- The footwell floor of a single-seat vehicle, entered from the front.
- Datum: the middle of a 60 mm wide cross beam. All supports are level.
- Two 25 mm tubes, 90 mm either side, run forward to 107 mm. A 25 mm cross tube lies 215.5 mm behind.
- Pilot holes for 4.2 mm tapping screws: 150 mm either side, on the beam and on the cross tube.
- Two 50 mm steel barrels rise through the floor, 214 mm either side of the datum.
- An upright 1.5 mm board stands at the rear, its front face 229 mm behind. It has 30 mm wide tabs at 185 mm either side.
- Side walls are 228 mm from the middle. The nose's inside is about 146 mm ahead in the middle and 75 mm at the walls.
- Load: 1,000 N from a shoe 90 mm wide, up to 92 mm ahead.
- Wiped down wet. One a year.

At the front, a shoe can land between the two tubes, 155 mm apart. Its moment is 1,000 × (155/4 − 90/8) = 27.5 N·m. On the 106 mm of plate ahead of the beam, 3 mm sheet sees 173 MPa, without counting the beam's help. Aluminium 5052-H32 yields at about 190 MPa. A 2.5 mm sheet would see about 250 MPa. The margin is thin, and the front corners overhang outboard of the tubes, so the whole front edge is to be load-tested.

The plate is laser-cut and stays flat. It is bare aluminium, which stands wet wiping. But smooth sheet is slippery under a wet shoe, so four 50 mm strips of anti-slip tape are stuck straight across its top, on degreased metal, and trimmed to its outline. The first two lie side by side from the front edge, which curves back by 84 mm: a single strip would leave its ends bare. The other two follow at gaps of 50 mm, clear of the screws. The last 63 mm at the rear stay bare, but a shoe 90 mm wide always reaches a strip. Strips that wear smooth are replaced. The front edge is an arc that follows the nose, 136 mm ahead in the middle and 52 mm at the sides.

Round notches clear the barrels by 5 mm. Two small tongues at the rear hold 35 × 3 mm slots for the board's tabs, loose enough for the board to lift out by hand. Four 4.5 mm holes take the screws.

The part in FreeCAD (millimetres):

```python
"""Floor plate. The middle of the cross beam is at x = 0, y = -588; forward is -y, and the underside is at z = 0."""

import FreeCAD as App
import Part
from FreeCAD import Vector

SEAM_X = 227.5
BARREL_HOLE = 58
TUBE = 25
SILL_END = 200
FRONT_POST_Y = -345
CROSS_Y = (-372.5, -80.5, SILL_END - TUBE / 2)
CLEAR = 4.5
FLOOR_T = 3
HEEL_Y = FRONT_POST_Y - TUBE / 2
HEEL_TAB_X = 185
HEEL_TAB = (30, 4)
SWIVEL_X = 214
SWIVEL_Y = -588
FLOOR_SCREWS = tuple((x, y) for y in (SWIVEL_Y, CROSS_Y[0]) for x in (-150, 150))


def round_corners(plate, radius):
    """Fillets all the upright edges of a plate."""
    return plate.makeFillet(radius, [e for e in plate.Edges if e.BoundBox.ZLength > FLOOR_T / 2])


def both_sides(shape):
    """The rider's left, then right."""
    return [shape, shape.mirror(Vector(0, 0, 0), Vector(1, 0, 0))]


def slot(x, y, centres, width):
    """A slot along x, given by its middle, the distance between its end centres, and its width."""
    a, r = centres / 2, width / 2
    wire = Part.Wire([
        Part.LineSegment(Vector(x - a, y - r, 0), Vector(x + a, y - r, 0)).toShape(),
        Part.Arc(Vector(x + a, y - r, 0), Vector(x + a + r, y, 0), Vector(x + a, y + r, 0)).toShape(),
        Part.LineSegment(Vector(x + a, y + r, 0), Vector(x - a, y + r, 0)).toShape(),
        Part.Arc(Vector(x - a, y + r, 0), Vector(x - a - r, y, 0), Vector(x - a, y - r, 0)).toShape(),
    ])
    return Part.Face(wire).extrude(Vector(0, 0, FLOOR_T))


def floor_plate():
    half, rear = SEAM_X - 1, HEEL_Y - 3.5
    corners = [Vector(half, -640, 0), Vector(half, rear, 0), Vector(-half, rear, 0), Vector(-half, -640, 0)]
    edges = [Part.LineSegment(a, b).toShape() for a, b in zip(corners, corners[1:])]
    edges.append(Part.Arc(corners[3], Vector(0, -724, 0), corners[0]).toShape())
    floor = round_corners(Part.Face(Part.Wire(edges)).extrude(Vector(0, 0, FLOOR_T)), 6)

    tab_y = HEEL_Y - FLOOR_T / 2
    length, width = HEEL_TAB[0] + 24, 18
    lug = Part.makeBox(length, width, FLOOR_T, Vector(HEEL_TAB_X - length / 2, tab_y - width / 2, 0))
    floor = floor.multiFuse(both_sides(round_corners(lug, 5))).removeSplitter()

    cuts = both_sides(slot(HEEL_TAB_X, tab_y, HEEL_TAB[0] + 2, FLOOR_T))  # for the heel board's tabs
    cuts += both_sides(Part.makeCylinder(BARREL_HOLE / 2 + 1, FLOOR_T, Vector(SWIVEL_X, SWIVEL_Y, 0)))
    cuts += [Part.makeCylinder(CLEAR / 2, FLOOR_T, Vector(x, y, 0)) for x, y in FLOOR_SCREWS]
    return floor.cut(cuts).removeSplitter()


# Anti-slip tape, 50 wide, is stuck across the top; the strips' front edges are at y = -724, -674, -574 and -474
result = floor_plate()
Part.show(result)
```
